This housing carries the pan bearings of a drone's gimbal, whose legs also hang from it. It stands between two plates whose facing sides are 30 mm apart; take z = 0 at the underside of the upper one.

The upper plate is 2.28 mm thick with a 34.8 mm hole, which must centre the housing; nothing may stand above that plate. The lower plate has a 28.5 mm hole. Three M3 bolts pass through both plates on a 43 mm circle, 120 degrees apart.

Two bearings, 20 x 32 x 7 mm, lie with their outer faces at z = 0 and z = -30. Their inner rings are 23.8 mm outside. A loose spacer between them, 23 mm outside, must stay in line while the shaft is slid in. A hard landing tips the bearings with 26 N m, about 1.1 kN on each. The unit works outdoors, in dust but not rain. 200 a year.

Two bearings 23 mm apart must stay in line under 1.1 kN each, so their seats belong in one piece. I turn it from aluminium 6061-T6 bar and anodise it.

Each bearing is pressed in from its own end against a solid shoulder; the seats are 31.99 mm for a light press. Between them the bore narrows to 23.5 mm, which keeps the spacer in line. That is smaller than the inner rings, so a 1 mm relief at each shoulder keeps these from rubbing.

Flanges of 49 mm diameter and 3 mm thickness meet the plates and take the three bolts. Between them the body follows the bore with 2 mm walls, to save weight. Even if the 27.5 mm neck carried the whole 26 N m, it would see only about 27 MPa.

A 34.5 mm spigot, 1.8 mm high, centres the housing in the upper plate and ends below its top face.

The model, in build123d:

```python
"""Pan housing."""

import math
from build123d import *

M3_CLEAR = 3.4
BREAK = 0.4  # lead-in of turned ends
CLAMP_HALF = 15
LARGE_PILOT = 23
PAN_BEARING = (20, 32, 7, 23.8)
PAN_HOUSING_D, PAN_SPIGOT, PAN_LIP, PAN_PCD, PAN_BOLTS = 49, 34.8, 28.5, 43, (0, 120, 240)
HOUSING_L = 2 * CLAMP_HALF
SPIGOT_L = 1.8
HOUSING_FLANGE, HOUSING_WALL, HOUSING_SHOULDER, SPIGOT_PLAY, SPACER_PLAY, RELIEF = 3, 2, 3, 0.3, 0.5, 1
SEAT_FIT = 0.01


def turned(point, angle):
    """A point turned about the origin."""
    c, s = math.cos(math.radians(angle)), math.sin(math.radians(angle))
    return (point[0] * c - point[1] * s, point[0] * s + point[1] * c)


def circle_of(pcd, angles=(45, 135, 225, 315)):
    return [turned((pcd / 2, 0), a) for a in angles]


def section(*corners):
    """Half the section of a round piece, from (diameter, z); a third number chamfers that corner."""
    with BuildSketch(Plane.XZ) as sketch:
        Polygon(*[(c[0] / 2, c[1]) for c in corners], align=None)
        for d, z, *size in corners:
            if size:
                chamfer(sketch.vertices().sort_by_distance((d / 2, z, 0))[0], size[0])
    return sketch.sketch


bearing = PAN_BEARING
outside = PAN_HOUSING_D
spigot = PAN_SPIGOT
lip = PAN_LIP
spacer = LARGE_PILOT
bolts = circle_of(PAN_PCD, PAN_BOLTS)

seat, waist, guide = bearing[1] - SEAT_FIT, bearing[1] + 2 * HOUSING_WALL, spacer + SPACER_PLAY
upper, lower, neck = -bearing[2], bearing[2] - HOUSING_L, guide + 2 * HOUSING_WALL
with BuildPart() as piece:
    revolve(section((seat, -HOUSING_L, BREAK), (outside, -HOUSING_L, BREAK), (outside, HOUSING_FLANGE - HOUSING_L), (waist, HOUSING_FLANGE - HOUSING_L),
                    (waist, lower + HOUSING_SHOULDER), (neck, lower + HOUSING_SHOULDER), (neck, upper - HOUSING_SHOULDER), (waist, upper - HOUSING_SHOULDER), (waist, -HOUSING_FLANGE),
                    (outside, -HOUSING_FLANGE), (outside, 0, BREAK), (spigot - SPIGOT_PLAY, 0), (spigot - SPIGOT_PLAY, SPIGOT_L, BREAK), (seat, SPIGOT_L, BREAK),
                    (seat, upper), (lip, upper), (lip, upper - RELIEF), (guide, upper - RELIEF), (guide, lower + RELIEF, BREAK), (lip, lower + RELIEF), (lip, lower), (seat, lower)), Axis.Z)
    with Locations(*bolts):
        Hole(M3_CLEAR / 2)

result = piece.part
```
